Design the gland that closes the top of a 300 bar adhesive chamber and backs its upper plunger seal. Datum: the body's top face, z = 0, on the plunger's axis.

- Body below: 85 mm wide, from y = −50 to 55, with a 42 mm H7 bore. In it a bronze bush ends at z = −15 and pushes up with 10.9 kN through a ring 34 to 41 mm across. A lip seal 25 × 33 × 5 lies flush in its top and holds barrier oil without pressure; another under the bush holds the 300 bar.
- Plunger: 24.98 mm, sliding through.
- A press-in wiper, 25 × 33 × 4, must sit above the seal.
- Frame plate above, at z = 28, 120 mm wide: 50 mm H7 bore.
- Four M8 screws pass from plate to body at (±30, ±30). A 5 mm dowel stands up from the body and another down from the plate, both at (−33, 46).
- A coupling nut, 34.6 mm over its corners, comes down to z = 23, and to z = 21 if the ram squeezes its end buffer flush.

The joint runs warm, at about 60 °C, and sees barrier oil. We need 300 a year, and the head rides on a robot, so keep it light.

The gland has to centre two neighbours and carry 10.9 kN upward. I mill it from 6061 from both ends and anodise it.

A 41.96 mm spigot reaches 15 mm down to the bush. Its wall round the wiper bore is 4.5 mm thick and carries 10.9 kN / 527 mm² = 21 MPa, and the bush presses on its end with 27 MPa, so a stronger alloy is not needed. At its foot a 4.5 mm lip closes in to 25.2 mm. That leaves 0.11 mm round the plunger, close enough to back the seal without the aluminium guiding the plunger.

The wiper presses into a 33 mm bore above that lip. The wiper's rubber rim is 0.2 mm larger than the bore, and a sharp edge at the bore's mouth would shave it. So the mouth, at z = 20, has a lead-in from 34 to 33 mm, 1.4 mm long. It starts from the counterbore's floor, since at z = 31 the counterbore is already open and a lead-in would cut nothing. A 40 mm counterbore goes down to z = 20, which clears the coupling nut by 3 mm below, or 1 mm with the buffer squeezed flush, and by 2.7 mm at its corners. A 3 mm high spigot of 49.96 mm centres the frame plate.

Pockets 24 and 25 mm deep between the screw columns take out weight and leave floors of 3 to 4 mm.

The part in CadQuery (millimetres):

```python
"""Gland."""

from math import radians, tan
import cadquery as cq

EDGE, CORNER = 0.5, 1  # chamfers of edges and lead-ins, and of a block's upright corners
SLIP = 0.04  # play of a spigot in its H7 bore
EASY = 0.02
RAMP = 20
CLEARANCE = {3: 3.4, 4: 4.5, 5: 5.5, 6: 6.6, 8: 9}


def ramp_length(height):
    return height / tan(radians(RAMP))


def corners(x, y):
    return [(x, y), (-x, y), (-x, -y), (x, -y)]


GLAND_Z = 324
FRAME_Z = 352
FRAME_FRONT = -50
FRAME_BACK = 55
GLAND_SCREWS, GLAND_PILOT = corners(30, 30), 50
GLAND_DOWEL = [(-33, 46)]
PLUNGER_D = 25
BODY_W = 85
GLAND_H = FRAME_Z - GLAND_Z
GUIDE_D = 42
SEAL_D = 33
GUIDE_TOP = 309
WIPER_Z = 313.5
GLAND_SPIGOTS = ((GUIDE_D - SLIP, GLAND_Z - GUIDE_TOP), (GLAND_PILOT - SLIP, 3))  # below and above: diameter, length
GLAND_TOP = GLAND_H + GLAND_SPIGOTS[1][1]
COUPLING_D = 40
WIPER_MOUTH = 20  # floor of the coupling nut's counterbore, where the wiper's bore begins
FRONT_POCKET, REAR_POCKET = (0, -37.5, 44, 18), (0, 40, 44, 23)
GLAND_POCKETS = [  # spots (x, y, width, height), radius, depth
    ([FRONT_POCKET, REAR_POCKET], 8.5, 25),
    ([(x, 0, 10, 40) for x in (-34, 34)], 4.5, 24),
]


def block(width, front, back, height):
    """Block that is symmetric about x = 0, with its corners and both of its rims chamfered."""
    return (
        cq.Workplane("XY")
        .center(0, (front + back) / 2)
        .rect(width, back - front)
        .extrude(height)
        .edges("|Z")
        .chamfer(CORNER)
        .faces("<Z or >Z")
        .edges()
        .chamfer(EDGE)
    )


def spigot(d, z0, z1):
    """Round pilot that stands on z0, with a lead-in at z1."""
    return (
        cq.Workplane("XY", origin=(0, 0, z0))
        .circle(d / 2)
        .extrude(z1 - z0)
        .faces(">Z" if z1 > z0 else "<Z")
        .edges()
        .chamfer(EDGE)
    )


(low_d, low_l), (top_d, _) = GLAND_SPIGOTS
gland = (
    block(BODY_W, FRAME_FRONT, FRAME_BACK, GLAND_H)
    .union(spigot(low_d, 0, -low_l))
    .union(spigot(top_d, GLAND_H, GLAND_TOP))
)

# pockets that save weight
for spots, radius, depth in GLAND_POCKETS:
    for x, y, width, height in spots:
        pocket = (
            cq.Workplane("XY", origin=(x, y, GLAND_H))
            .rect(width, height)
            .extrude(-depth)
            .edges("|Z")
            .fillet(radius)
        )
        gland = gland.cut(pocket)

# plunger, wiper with its lead-in, and coupling
plunger_r = (PLUNGER_D + 0.2) / 2
wiper_floor = WIPER_Z - GLAND_Z
bore = (
    cq.Workplane("XZ")
    .polyline([
        (0, -low_l),
        (plunger_r, -low_l),
        (plunger_r, wiper_floor),
        (SEAL_D / 2, wiper_floor),
        (SEAL_D / 2, WIPER_MOUTH - ramp_length(EDGE)),
        (SEAL_D / 2 + EDGE, WIPER_MOUTH),
        (COUPLING_D / 2, WIPER_MOUTH),
        (COUPLING_D / 2, GLAND_TOP),
        (0, GLAND_TOP),
    ])
    .close()
    .revolve(360, (0, 0, 0), (0, 1, 0))
)
dowels = cq.Workplane("XY").pushPoints(GLAND_DOWEL).circle((5 + EASY) / 2).extrude(GLAND_H)
screws = cq.Workplane("XY").pushPoints(GLAND_SCREWS).circle(CLEARANCE[8] / 2).extrude(GLAND_H)

result = gland.cut(bore).cut(dowels).cut(screws)
```
